Glue drips and dust must stay off the rails and belt of each table axis. Design the fixed cover; the gantry has two such axes, which makes 400 a year.

The axis, with a rigid block at each end, is 556.4 mm long. Heights are from the deck. The blocks' tops are at 25 mm, and each has two M4 threads in its outer face at 6 mm, 45 mm to either side of the centre line.

The table's saddle runs along most of this length. Its floor passes beneath the cover with its upper face at 11 mm, its two side walls rise outside the cover with 126 mm between them, and the table's underside is at 42 mm. So the cover can be held only at its ends.

No load but its own weight and a hand resting on it. The cover comes off for service.

The saddle wraps round the cover, so the cover has to be a bridge held at its two ends. A shallow pan in 1.5 mm aluminium 5052 does that. It is 120 mm wide, which leaves 3 mm to the saddle's wall on each side.

The long flanges are 12 mm deep. They stiffen the 560 mm span and turn drips away from the opening, and their edges stay 5 mm above the saddle's floor. The end flanges are 27.5 mm deep, reach to 0.5 mm above the deck and take two M4 screws each.

Inside, the pan is 557 mm long over 556.4 mm of blocks. That 0.3 mm per end absorbs bending tolerance and paint, and the screws pull the flanges in. The top's outside is 28 mm above the deck, 14 mm under the table.

The blank is laser-cut and folded long sides first, then painted. The slots beside the cover stay open, so fine dust can still enter.

CAD program (CadQuery, mm):

```python
"""Y cover. z = 0 is the top's outside, 28 mm above the deck; DECK_Z, Y_COVER_Z and the screws' 146 are heights above the bench."""

import cadquery as cq

BOTH = (-1, 1)
CLEARANCE = {3: 3.4, 4: 4.5, 5: 5.5, 6: 6.6, 8: 9}
SHEET = 1.5
BEND_R = 1.5
CORNER_GAP = 0.3
BASE_D = 560
DECK_Z = 140
Y_COVER_W, Y_COVER_Z, Y_COVER_EDGE, Y_COVER_SCREW = 120, 168, 12, (45, 146)


def folded(plane, width, depth, length):
    """A sheet with its outside on z = 0 and a flange bent down on both sides, centred on the plane."""
    edge = BEND_R + SHEET
    half = width / 2
    channel = (
        cq.Workplane(plane)
        .moveTo(-half, -depth)
        .lineTo(-half, -edge)
        .tangentArcPoint((edge, edge))
        .lineTo(half - edge, 0)
        .tangentArcPoint((edge, -edge))
        .lineTo(half, -depth)
        .lineTo(half - SHEET, -depth)
        .lineTo(half - SHEET, -edge)
        .tangentArcPoint((-BEND_R, BEND_R))
        .lineTo(edge - half, -SHEET)
        .tangentArcPoint((-BEND_R, -BEND_R))
        .lineTo(SHEET - half, -depth)
        .close()
        .extrude(length / 2 - edge, both=True)
    )
    # below the bends the flanges run on to the corner gaps
    flanges = (
        cq.Workplane(plane)
        .pushPoints([(side * (half - SHEET / 2), -(depth + edge + SHEET) / 2) for side in BOTH])
        .rect(SHEET, depth - edge - SHEET)
        .extrude(length / 2 - SHEET - CORNER_GAP, both=True)
    )
    return channel.union(flanges)


end = Y_COVER_Z - DECK_Z - 0.5
cover = folded("XZ", BASE_D, end, Y_COVER_W).union(folded("YZ", Y_COVER_W, Y_COVER_EDGE, BASE_D))

screws = (
    cq.Workplane("YZ")
    .pushPoints([(side * Y_COVER_SCREW[0], Y_COVER_SCREW[1] - Y_COVER_Z) for side in BOTH])
    .circle(CLEARANCE[4] / 2)
    .extrude(BASE_D / 2, both=True)
)

result = cover.cut(screws)
```
